The last gear turns this shaft at 2.5 rpm, and a turntable's hub sits on its end. Heights are from the inner bush's upper face, on which the shaft rests.

- Inner bush: bore Ø3.5, from 0 down to −3.5.
- Gear: 5.5 to 8.4. Bore Ø6 with a flat 2.5 from the axis, and a 0.4 × 45° countersink in its lower face. It must stay on the shaft for good.
- Outer bush: bore Ø7.00, 8.6 to 14.6. Its flange faces the gear.
- A neighbouring wheel sweeps to 2.7 mm from the shaft's axis between 3.4 and 5.0.
- Hub: Ø7, end of shaft at 30.1, one flat 1 mm deep, cross hole Ø3, 3.2 from the end.

Loads: 0.49 N·m, 2.6 in a jam; 60 N sideways at the cross hole; 20 N pull. Indoor air, handled by installers.

Every step follows from something the shaft must pass or carry. It is turned from C45 bar, then milled, drilled and nickel plated, and finally staked in its gear.

The journals are Ø3.42 and Ø6.96. Between them a Ø4.6 neck lets the neighbouring wheel pass with 0.4 mm to spare; with side load and tooth force together it sees about 66 MPa. The gear sits on a Ø6 seat against the Ø6.96 shoulder, and the seat's end is staked into the countersink. A pull therefore goes through the gear to the outer bush's flange.

The seat's flat carries the torque. At 0.49 N·m its loaded half sees about 92 MPa on average; a jam brings about 490, and twice that at the edge, which may bruise it and needs a test.

The hub's flat is 14.5 mm long and starts 1 mm above the outer bush, so it never enters the bearing. A light countersink on the flat guides the cross pin.

The model, in build123d:

```python
"""Output shaft. z = 0 is the shoulder that stands on the inner bush. A pull goes from the staked head through the gear into the bush's flange."""

from build123d import *

SHEET = 1.0
SHAFT_PLAY = 0.04
JOURNAL_PLAY = 0.08
COVER_Z = 35.6
BOBBIN_H = 9.0
PIP_H = 0.25
MID_Z = 2 * SHEET + BOBBIN_H + PIP_H
GEAR_FLOOR_Z = 2 * MID_Z + SHEET
WHEEL_Z, WHEEL_H = (23.9, 25.8, 29.4, 31.5), (1.4, 3.0, 1.6, 2.9)
PIN_CHAMFER = 0.15
BUSH_H = 4.0
INNER_FLANGE_H = 2.5
SHAFT_D, SHAFT_OUT, SHAFT_CHAMFER = 7.0, 15.5, 0.5  # the 50 mm frame's shaft, with a flat and a hole for a cross pin
FLAT_DEPTH = 1.0
FLAT_L = 14.5
CROSS_D = 3.0
CROSS_SINK_D = 3.6
CROSS_FROM_END = 3.2
FLAT_Y = FLAT_DEPTH - SHAFT_D / 2
JOURNAL_D, JOURNAL_L, NECK_D, SEAT_D, SEAT_HEAD = 3.5, 3.3, 4.6, 6.0, 0.4
SHAFT_Z, SHAFT_END = GEAR_FLOOR_Z + INNER_FLANGE_H, COVER_Z + SHEET + BUSH_H + SHAFT_OUT
UP = (Align.CENTER, Align.CENTER, Align.MIN)


def flatted(play=0):
    """The section of the output gear's seat; the flat carries the torque."""
    with BuildSketch() as section:
        Circle((SEAT_D - play) / 2)
        with Locations((0, FLAT_Y + play / 2)):
            Rectangle(SEAT_D, SEAT_D, align=(Align.CENTER, Align.MAX), mode=Mode.SUBTRACT)
    return section.sketch


def staked_seat():
    """The seat as staked: it fills the gear's bore, and its head the countersink."""
    with BuildPart() as seat:
        extrude(flatted(), WHEEL_H[3], dir=(0, 0, 1))
        Cone(SEAT_D / 2 + SEAT_HEAD, SEAT_D / 2, SEAT_HEAD, align=UP)
        with Locations((0, FLAT_Y, 0)):
            Box(2 * SEAT_D, SEAT_D, SEAT_HEAD, align=(Align.CENTER, Align.MAX, Align.MIN), mode=Mode.SUBTRACT)
    return seat.part


seat = None

gear_z, length = WHEEL_Z[3] - SHAFT_Z, SHAFT_END - SHAFT_Z
with BuildPart() as shaft:
    for d, start, end in ((JOURNAL_D - JOURNAL_PLAY, -JOURNAL_L, 0), (NECK_D, 0, gear_z + WHEEL_H[3]), (SHAFT_D - SHAFT_PLAY, gear_z + WHEEL_H[3], length)):
        with Locations((0, 0, start)):
            Cylinder(d / 2, end - start, align=UP)
    chamfer(shaft.edges().sort_by(Axis.Z)[0], PIN_CHAMFER)
    chamfer(shaft.edges().sort_by(Axis.Z)[-1], SHAFT_CHAMFER)
    with Locations((0, 0, gear_z)):
        add(seat or staked_seat())
    with Locations((0, FLAT_Y, length - FLAT_L)):
        Box(SHAFT_D, FLAT_DEPTH, FLAT_L, align=(Align.CENTER, Align.MAX, Align.MIN), mode=Mode.SUBTRACT)
    with Locations(Plane.XZ.offset(-FLAT_Y) * Pos(0, length - CROSS_FROM_END)):
        CounterSinkHole(CROSS_D / 2, CROSS_SINK_D / 2, counter_sink_angle=90)

result = shaft.part
```
